Ten of these are needed a year. Each holds the drive motor of a swinging track unit and is the fixed axle that the unit turns on, endlessly. Distances in mm outward from the robot's middle plane.

- A leg clamps it at 43 to 55 in a slit bore of 19.
- Motor: diameter 16, 69 long, four M2 threads on a 13 circle, 4 mm shaft leaving outward. Its wires leave inward.
- Bearings: 20 x 27 x 4 at 69 to 73; 8 x 14 x 4 at 100.2 to 104.2, with a 1.9 spacer inboard of it.
- From 57.5 to 68 it passes through a turning bore of 20.5, then one of 25 up to the bearing.
- A 4 x 5.5 x 4 bush at the outer end supports the motor shaft.
- A 20-tooth gear, module 0.6, must roll round it at 21.0 centre distance, teeth at 74.4 to 80.4, passing up to 2.4 N m.
- At 84 to 90 a pinion comes within 14.5 of the axis.
- Ground load: 45 N at 87.

The centre distance of 21.0 calls for 50 teeth, and they have to stand still on the axle. I cut them on the tube itself, so there is no joint between gear and tube to slip at 2.4 N m; the leg's clamp still has to grip the tube against it. That asks for steel: C45, turned and then hobbed.

The outside steps up from the leg: 19 for the clamp, 19.8 through the hub's bore, 20 for the bearing, then 22 with the gear ring standing up to 31.2. It drops to 8 for the outer bearing. The 22 mm part clears the pinion by 3.5 mm.

The motor slides in from the leg's end into a 16.1 bore, up to a wall 3.5 thick. Four M2 screws hold it from outside, their heads sunk 2.1. The wall is 1.4 mm under the clamp and 1.25 round the bush. At the leg's face the load gives 45 x 32 = 1,440 N mm on a section modulus of 322 mm³, or 4.5 MPa, so even a hard landing leaves plenty in hand.

The part in FreeCAD (millimetres):

```python
"""Front motor tube. z = 0 is its inner end, at the inner face of the leg's foot, 43 from the robot's middle plane; z points outward."""

import math
import FreeCAD as App
import Part
from FreeCAD import Vector

SLIP = 0.03
SEAT = 0.005
EDGE = 0.3  # lead-in on turned edges and fitting holes
CLEAR = {2: 2.2, 2.5: 2.9, 3: 3.4, 4: 4.5}
PLATE_T = 3
W_INNER, PLATE_GAP = 70, 28
W_GAP = W_INNER + PLATE_T
W_OUTER = W_GAP + PLATE_GAP
SPACER_L = 1.9
BACKLASH = 0.08  # in modules, off each tooth
FIXED_GEAR = (0.6, 50)


def tip_d(gear):
    return gear[0] * (gear[1] + 2)


def polar(r, angle, z=0):
    return Vector(r * math.cos(math.radians(angle)), r * math.sin(math.radians(angle)), z)


INNER_FACE = 6
W_TURN = W_GAP + 1
MOTOR_SCREW_R = 6.5
MOTOR_WALL = 3.5
HUB_BEARING, NOSE_BEARING, NOSE_FLANGE = (20, 27, 4), (8, 14, 4), (15.6, 0.8)  # 6704 and MF148
TUBE_CLAMP_D, TUBE_RELIEF_D, TUBE_D, TUBE_BORE = 19, 19.8, 22, 16.1
NOSE_BUSH = (4, 5.5, 4)  # ISO 3547; it takes the gear's side load off the gearhead
W_NOSE_BEARING = W_OUTER - NOSE_FLANGE[1]
W_TUBE_END = W_NOSE_BEARING - SPACER_L
W_MOTOR = W_TUBE_END - MOTOR_WALL
LEG_T = 6
FOOT_T = 12
FRONT_LEG_T = 8
W_LEG = {"front": 47, "rear": 39}  # inner faces
W_LEG_FACE = {"front": W_LEG["front"] + FRONT_LEG_T, "rear": W_LEG["rear"] + LEG_T}  # outer faces
W_FOOT = {end: w - FOOT_T for end, w in W_LEG_FACE.items()}


def stepped(steps, way, edge):
    """Points (r, z) along steps (diameter, length). way: 1 outside, where proud corners are chamfered, -1 in a bore."""
    points, z = [], 0
    for k, (d, length) in enumerate(steps):
        drops = ((d - steps[i][0]) * (way > 0) if 0 <= i < len(steps) else math.inf for i in (k - 1, k + 1))
        first, last = (min(edge, length / 3, drop / 4) if d and drop > 1.01 else drop / 2 if 0 < drop < 0.9 else 0 for drop in drops)
        points += [(d / 2 - way * first, z), (d / 2, z + first), (d / 2, z + length - last), (d / 2 - way * last, z + length)]
        z += length
    return [p for k, p in enumerate(points) if not k or math.dist(p, points[k - 1]) > 1e-6]


def lathe_section(outside, bore, edge=EDGE):
    """Half section of a turned piece, from z = 0. The bore is a list of steps."""
    points = [Vector(r, 0, z) for r, z in stepped(outside, 1, edge) + stepped(bore, -1, edge)[::-1]]
    return Part.Face(Part.makePolygon(points + points[:1]))


def tooth_gaps(gear, height, depth):
    """The gaps of an involute gear that has a tooth on +X, from height upward."""
    m, z = gear
    pitch, pressure = m * z / 2, math.radians(20)
    base, root, past = pitch * math.cos(pressure), pitch - 1.25 * m, pitch + 1.1 * m

    def involute(r):
        a = math.acos(min(base / r, 1))
        return math.tan(a) - a

    def flank(r, side):
        return polar(r, 180 / z + side * math.degrees((math.pi / 2 + BACKLASH) / z - involute(pitch) + involute(r)), height)

    edges = [
        Part.Arc(flank(past, 1), polar(past, 180 / z, height), flank(past, -1)).toShape(),
        Part.Arc(flank(past, -1), flank(pitch, -1), flank(root, -1)).toShape(),
        Part.LineSegment(flank(root, -1), flank(root, 1)).toShape(),
        Part.Arc(flank(root, 1), flank(pitch, 1), flank(past, 1)).toShape(),
    ]
    gap = Part.Face(Part.Wire(edges)).extrude(Vector(0, 0, depth))
    return [gap.rotated(Vector(0, 0, 0), Vector(0, 0, 1), 360 * k / z) for k in range(z)]


def holes(places, d, z, depth):
    """Cylinders from height z upward."""
    return [Part.makeCylinder(d / 2, depth, p + Vector(0, 0, z)) for p in places]


def length_of(steps):
    return sum(length for _, length in steps)


def tube_steps(end):
    """Outside and bore of a motor tube, from the foot's inner face."""
    seat = HUB_BEARING[2] + 0.5
    middle = [(TUBE_D, W_TURN + 0.5 - W_GAP), (tip_d(FIXED_GEAR), INNER_FACE), (TUBE_D, W_TUBE_END - W_TURN - 0.5 - INNER_FACE)] if end == "front" else [(TUBE_D, W_TUBE_END - W_GAP)]
    outside = [(TUBE_CLAMP_D - SLIP, FOOT_T), (TUBE_RELIEF_D, W_GAP - seat - W_LEG_FACE[end]), (HUB_BEARING[0] + SEAT, seat), *middle, (NOSE_BEARING[0] + SEAT, SPACER_L + NOSE_BEARING[2])]
    return outside, [(TUBE_BORE, W_MOTOR - W_FOOT[end]), (NOSE_BUSH[1], MOTOR_WALL + SPACER_L + NOSE_BEARING[2])]


MOTOR_SCREWS, MOTOR_SCREW_SEAT = [polar(MOTOR_SCREW_R, 90 * k) for k in range(4)], (4.2, 2.1)
end = "front"

outside, bore = tube_steps(end)
tube = lathe_section(outside, bore).revolve(Vector(0, 0, 0), Vector(0, 0, 1), 360)
if end == "front":
    tube = tube.cut(tooth_gaps(FIXED_GEAR, length_of(outside[:4]), INNER_FACE))
tube = tube.cut(holes(MOTOR_SCREWS, CLEAR[2], W_MOTOR - W_FOOT[end], MOTOR_WALL))
tube = tube.cut(holes(MOTOR_SCREWS, MOTOR_SCREW_SEAT[0], W_TUBE_END - W_FOOT[end] - MOTOR_SCREW_SEAT[1], MOTOR_SCREW_SEAT[1]))

result = tube
Part.show(result)
```
